A power module reads its temperature with a small chip thermistor, 3.2 mm long and 1.6 mm wide, soldered to one of its ceramic tiles. It needs a metal landing under each end; both landings are the same part.

Measure from the thermistor's centre, with y along its length and x toward the case wall. The tile ends at x 2, and 0.8 mm of it must stay bare. Copper at power potential ends at x -2.5; keep 1.2 mm from it. Two 0.3 mm aluminium wires come straight in from the wall at y ±5.5 and are bonded at x 0, each with a bond 1.2 mm long in x. The two landings must stay at least 1.2 mm apart. The tile's other copper is 0.3 mm thick.

Only a sensing current flows. Everything lies under gel, up to 125 °C. Quantity: 40,000 a year.

Each landing has to reach from under the thermistor's end to the wire at y 5.5. A strip 7 mm long, centred at y 4.3, runs from 0.8 to 7.8. It lies 0.8 mm under the thermistor and carries the bond well away from the solder. The two strips are 1.6 mm apart.

The width is 2 mm: enough for a 1.2 mm bond with 0.4 mm to spare at each end. It leaves 1 mm of bare ceramic toward the tile's edge and 1.5 mm to the power copper.

Copper 0.3 mm thick matches the tile's other pieces, so all can be brazed together. It is blanked from strip with 0.5 mm corners and left bare for the braze.

That 1.5 mm of gel only separates the circuits. It does not make the sensor's wires safe to touch.

The part in FreeCAD (millimetres):

```python
"""Thermistor pad, drawn about its own middle with its underside at z 0.

From the thermistor's centre, the two pads' middles lie at x 0, y 4.3 and -4.3.
"""

import FreeCAD as App
import Part
from FreeCAD import Vector

EDGE_R = 0.5
FOIL_T = 0.3
RAIL_W = 2
PAD_L = 7
width = RAIL_W
length = PAD_L
t = FOIL_T

pad = Part.makeBox(width, length, t, Vector(-width / 2, -length / 2, 0))
upright_edges = [e for e in pad.Edges if abs(e.tangentAt(e.FirstParameter).z) > 0.99]
result = pad.makeFillet(EDGE_R, upright_edges)

Part.show(result)
```
